Thin metal bellows stand upright in a vacuum lift, close to two screws that are tightened with a wrench. One slip could ruin the folds, so they need a guard.

From the top face of the base plate, on the bellows' axis:
- The plate has a 48.5 mm bore, 9 mm deep, with a 0.5 mm chamfer at its top edge.
- The bellows are 40 mm in diameter and may stand 0.75 mm off centre. They go in from below after the guard is fitted.
- More than 7.8 mm below the top face, the room belongs to a 44.5 mm port.
- The wrench works at radius 38.5 and may lean on the guard with 50 N.
- Moving parts leave room for 51.5 mm diameter and 61 mm height.
- 100 a year.

A plain tube guards all sides and needs no angular position. It is turned from 6061-T6 and anodised.

The bore is 46 mm. With the bellows 0.75 mm off centre, 2.25 mm still separates them from the wall. The outside is 50 mm, so the wall is 2 mm, and the tube stands 59 mm above the plate, 2 mm short of the height allowed.

It is held by a press fit, which leaves no screw heads in the wrench's way. The lower 7 mm is turned to 48.56 mm, 0.06 mm over the plate's bore, with a tapered start. The step up to 50 mm stops it at the right depth, 0.8 mm clear of the port's room. Outside the bore's chamfer it lands on a ring only 0.25 mm wide, but 1 kN from the press puts no more than 26 MPa on that.

A 50 N push at the top puts 3 N·m on the seat, where the wall is thinnest at 1.3 mm. That is about 1.4 MPa. The edges are broken by 0.4 mm, so the bellows do not catch on the way in.

The model, in build123d:

```python
"""Bellows guard."""

from build123d import *

EDGE = 0.4
TAPER_D, TAPER_L = 0.6, 0.8  # the start of a press fit
BELLOWS_WAY = 48.5
GUARD_D, GUARD_BORE, GUARD_H, GUARD_SEAT, GUARD_PRESS = 50, 46, 59, 7, 0.06


def turned(*outline):
    """Revolves (diameter, z) corners about z."""
    with BuildSketch(Plane.XZ) as half:
        with BuildLine():
            Polyline(*[(d / 2, z) for d, z in outline], close=True)
        make_face()
    revolve(half.sketch, Axis.Z)


# Pressed into the end plate up to its shoulder at z = 0; keeps the wrench on the seal screws off the folds
seat = BELLOWS_WAY + GUARD_PRESS
with BuildPart() as guard:
    turned((GUARD_BORE + 2 * EDGE, -GUARD_SEAT), (seat - TAPER_D, -GUARD_SEAT), (seat, TAPER_L - GUARD_SEAT), (seat, 0), (GUARD_D, 0),
           (GUARD_D, GUARD_H - EDGE), (GUARD_D - 2 * EDGE, GUARD_H), (GUARD_BORE + 2 * EDGE, GUARD_H), (GUARD_BORE, GUARD_H - EDGE),
           (GUARD_BORE, EDGE - GUARD_SEAT))

result = guard.part
```
